- Purpose: carries a patient's upper arm rest beside a swivel joint.
- Datum: the swivel's axis, and the underside of its fixed flange as height 0.
- The flange is 69.5 mm across and 43 mm high. It has a slot 9.83 mm wide whose floor is 30.75 mm from the axis. M5 screws pass toward the axis at heights 8 and 22.
- From height 43.2 up, a part of 69.5 mm diameter turns and must not be touched.
- The rest hangs on an upright flat post, 38 mm wide and 7.94 mm thick, centred 104 mm from the axis. It is set up and down by hand over 50 mm and clamped by an M6 wing knob, 113 mm out at height 41.5.
- Load: 88 N down, 92 mm from the axis. The joint tilts 45° either way.
- Visible, wiped daily; 200 a year.

It has to reach out sideways, hold the post upright and stay clear of the turning part. An L cut from one plate does all three. I use 304 because it is handled and wiped and then needs no coating.

The plate is 9.53 mm thick, to fit the 9.83 mm slot. Its foot is 15.25 mm deep and takes two M5 screws through its edge. The outer bar is 16 mm high. At the foot the load gives 88 N x 46 mm = 4 N m, or 10 MPa with the joint level, which leaves ample room for the sideways pull when it tilts. The inner edge slopes away above the foot and passes the turning part with about 0.7 mm.

The post slides in a milled groove, 38.3 mm wide and 2 mm deep, which keeps it upright, so the knob only has to clamp. The M6 thread behind it still has 7.5 mm of metal. The laser gives the outline; groove, holes and thread follow on the mill.

The model, in build123d:

```python
"""Rest arm."""

from typing import NamedTuple
from build123d import *

SWIVEL_D = 69.5
BASE_BOTTOM = 31
BASE_TOP = 74
REST_Y, REST_ARM_T, REST_FOOT_FROM, REST_FOOT_TO, REST_FOOT_SCREWS = 92, 9.53, 30.75, 46, (39, 53)
REST_KNOB_Z = 72.5
REST_CLAMP_H = 16
POST_GROOVE = 2
POST_SIDES, REST_KNOB_Y = (-7, 31), 21  # from the rest's middle, which is REST_Y from the axis
UP, DOWN = (0, 0, 1), (0, 0, -1)
ON_FLOOR = (Align.CENTER, Align.CENTER, Align.MIN)
PITCH = {3: 0.5, 4: 0.7, 5: 0.8, 6: 1, 8: 1.25, 10: 1.5, 12: 1.75}


class Bore(NamedTuple):
    """A hole of diameter d that starts at a point and goes one way: "drill", "ream" or "tap"."""
    d: float
    at: tuple
    way: tuple
    depth: float
    kind: str = "drill"
    sink: float = 0
    pitch: float = 0
    blind: bool = False

    @property
    def lead(self):
        return self.pitch or PITCH[self.d]

    @property
    def core(self):
        return round(self.d - self.lead + 0.01, 1)

    @property
    def core_depth(self):
        return self.depth + 3 * self.lead * self.blind


def drill(*bores):
    for b in bores:
        with Locations(Plane(b.at, z_dir=b.way)):
            Cylinder(b.d / 2, b.depth, align=ON_FLOOR, mode=Mode.SUBTRACT)
            if b.kind == "tap" and b.blind:
                Cylinder(b.core / 2, b.core_depth, align=ON_FLOOR, mode=Mode.SUBTRACT)
            if b.sink:
                Cone(b.sink / 2, 0, b.sink / 2, align=ON_FLOOR, mode=Mode.SUBTRACT)


def outline(*corners, plane=Plane.XY):
    """A face through corners (x, y), (x, y, radius) or (x, y, -chamfer)."""
    face = Face(Wire.make_polygon([c[:2] for c in corners]))
    for x, y, size in (c for c in corners if len(c) > 2):
        corner = [face.vertices().sort_by_distance((x, y, 0))[0]]
        face = face.fillet_2d(size, corner) if size > 0 else face.chamfer_2d(-size, -size, corner)
    return plane * (face if face.normal_at().Z > 0 else -face)


def across(width):
    return -width / 2, width / 2


SWIVEL_R = SWIVEL_D / 2
REST_ARM_HOLES = [Bore(5.5, (REST_FOOT_TO, z, REST_ARM_T / 2), (-1, 0, 0), REST_FOOT_TO - REST_FOOT_FROM) for z in REST_FOOT_SCREWS]
REST_CLAMP_THREAD = Bore(6, (REST_Y + REST_KNOB_Y, REST_KNOB_Z, REST_ARM_T - POST_GROOVE), DOWN, REST_ARM_T - POST_GROOVE, "tap")


def rest_arm_flat():
    """x is the distance from the swivel's axis, which lies at half the plate's thickness; y is the height, with the flange's underside at BASE_BOTTOM = 31, not 0."""
    far = REST_Y + POST_SIDES[1] + 4
    low, high = (REST_KNOB_Z + z for z in across(REST_CLAMP_H))
    return outline((REST_FOOT_FROM, BASE_BOTTOM + 2), (REST_FOOT_TO, BASE_BOTTOM + 2, 2), (REST_FOOT_TO, low, 2), (far, low, 3), (far, high, 3),
                   (SWIVEL_R + 4, high, 5), (REST_FOOT_FROM, BASE_TOP - 8))


def post_groove():
    return Pos(REST_Y + sum(POST_SIDES) / 2, REST_KNOB_Z, REST_ARM_T) * Face.make_rect(POST_SIDES[1] - POST_SIDES[0] + 0.3, REST_CLAMP_H + 20)


with BuildPart() as arm:
    extrude(rest_arm_flat(), REST_ARM_T, UP)
    extrude(post_groove(), POST_GROOVE, DOWN, mode=Mode.SUBTRACT)
    drill(*REST_ARM_HOLES, REST_CLAMP_THREAD)

result = arm.part
```
